Background: a heated platen hangs under the beams of a press. Eight welded ribs, 200 mm apart, stiffen it from above, with 15 mm of laminate insulation between. Two of these pieces, end to end, form the lower flange of each rib.

Datum: the rib's mid-length, on the centreline of its web.
- The web is 8 mm thick and runs 3,200 mm each way from the datum.
- Clamping pushes the platen up against the rib with 40 N for each millimetre of length. The insulation needs the load spread.
- M10 socket screws hold the platen up, with about 550 N on each. Their threads in the platen lie 28 mm to one side of the centreline, at 783, 1,849 and 2,915 mm from the datum.
- The platen warms by 20 K more than the rib, and grows from its middle.
- 96 a year.

This flange spreads load and holds screws. Flat S355 bar, 110 x 12 mm, is sawn to 3,200 mm, drilled and welded to the web. The two halves are butt-welded at mid-length.

At 110 mm wide the insulation sees 40 / 110 = 0.36 MPa; under the bare web it would see 5 MPa. The flange stands out 51 mm from the web, where that pressure bends it with about 20 MPa.

The three holes are 12.5 mm, which gives an M10 screw 1.25 mm of room all round. The platen grows 2,915 x 12e-6 x 20 = 0.7 mm at the farthest one.

The upper edges are ground down from a 90 mm wide land to 4 mm. The 16 mm screw heads, at 28 mm, still sit on the flat land, 16 mm clear of the web for its weld and the key.

CAD program (CadQuery, mm):

```python
"""Rib foot.

The origin lies on the underside, at the middle of this piece's own length; the rib's mid-length is at y = -1600.
"""

import math
import cadquery as cq

PLATEN_L = 6400
RIB_FOOT = (110, PLATEN_L / 2, 12)
RIB_FOOT_LAND = 90
RIB_EDGE = 4
BOARD_L, BOARD_SCREWS = 1066, 250  # the insulation is laid in six boards, each with one row of screws
BOARDS = [(k - 2.5) * BOARD_L for k in range(6)]
RIB_SCREW_X, RIB_SCREW_Y = 28, [y + math.copysign(BOARD_SCREWS, y) for y in BOARDS]


def both_sides(half):
    return half + [(-a, b) for a, b in reversed(half)]


def tapered_flange(size, land):
    return both_sides([(size[0] / 2, 0), (size[0] / 2, RIB_EDGE), (land / 2, size[2])])


strip = (
    cq.Workplane("XZ")
    .polyline(tapered_flange(RIB_FOOT, RIB_FOOT_LAND))
    .close()
    .extrude(RIB_FOOT[1] / 2, both=True)
    .copyWorkplane(cq.Workplane("XY", origin=(0, 0, RIB_FOOT[2])))
    .pushPoints([(-RIB_SCREW_X, y - RIB_FOOT[1] / 2) for y in RIB_SCREW_Y if y > 0])
    .hole(12.5)  # room for the warm platen to grow
)

result = strip
```
